The steel rear panel of a bench pump gets a facing that gives it an even surface, wiped with water or ethanol. Heights count from the bench and x from the middle: the panel is 145 wide and flat from 13 to 188 up, a C14 mains inlet with a 27.2 x 19.7 body, its corners rounded to 2, sits at x = -37, 31 up, with M3 screws 40 apart that run into 4.2 mm nut shanks, and a 10 mm fuse holder with a flat 4.2 from its axis sits at x = 50, 28 up. Inlet and fuse holder clamp through the facing, which carries no other load; 2,000 are needed a year.

Since the facing carries nothing, it can be as thin as handles well: 0.5 mm aluminium 5052, laser cut flat and painted. It adds only 0.5 mm to the stack that the inlet's screws and the fuse holder's nut have to span.

At 142 mm wide it stays 1.5 mm inside the panel's edges. It starts 13 mm above the bench, where the panel's lower bend ends, and stops at 180 mm, so it lies flat all over and can be glued. Its corners have a radius of 1 mm.

The openings repeat those of the panel behind: 27.5 x 20 mm for the inlet, 4.2 mm at its two screws, and a 10.2 mm hole with a flat for the fuse holder. With the same flat in both sheets, the holder is keyed through the full thickness.

CAD program (FreeCAD, mm):

```python
"""Rear plate. Thin facing of the rear panel."""

import FreeCAD as App
import Part
from FreeCAD import Vector

SIDES = (-1, 1)
CLINCH = {3: 4.2, 4: 5.4}  # holes for self-clinching nuts, by thread
PLATE_T, PLATE_W, PLATE_Z = 0.5, 142, (13, 180)
INLET = (-37, 31)
INLET_CUT = (27.5, 20)
INLET_PITCH = 40
FUSE, FUSE_D = (50, 28), 10
FUSE_FLAT = 4.2  # from the axis; keys the holder in the panel
INLET_SCREWS = [(INLET[0] + s * INLET_PITCH / 2, INLET[1]) for s in SIDES]
CUT_Z, CUT_T = -1, PLATE_T + 2  # cutters stand 1 mm proud of both faces


def rounded_box(width, height, thickness, radius, centre, z=0):
    """Box centred on a point in XY, with its upright edges rounded."""
    corner = Vector(centre[0] - width / 2, centre[1] - height / 2, z)
    box = Part.makeBox(width, height, thickness, corner)
    upright = [e for e in box.Edges if e.BoundBox.ZLength > thickness / 2]
    return box.makeFillet(radius, upright)


def rear_cuts():
    """Openings for the inlet and its nuts, and the fuse holder's D-hole."""
    fuse = Part.makeCylinder(FUSE_D / 2 + 0.1, CUT_T, Vector(*FUSE, CUT_Z))
    beyond_flat = Part.makeBox(
        FUSE_D, 2 * FUSE_D, CUT_T,
        Vector(FUSE[0] + FUSE_FLAT + 0.1, FUSE[1] - FUSE_D, CUT_Z),
    )
    cuts = [fuse.cut(beyond_flat)]
    cuts.append(rounded_box(*INLET_CUT, CUT_T, 2, INLET, CUT_Z))
    for x, y in INLET_SCREWS:
        cuts.append(Part.makeCylinder(CLINCH[3] / 2, CUT_T, Vector(x, y, CUT_Z)))
    return cuts


plate = rounded_box(PLATE_W, PLATE_Z[1] - PLATE_Z[0], PLATE_T, 1, (0, sum(PLATE_Z) / 2))
for cutter in rear_cuts():
    plate = plate.cut(cutter)

result = plate
Part.show(result)
```
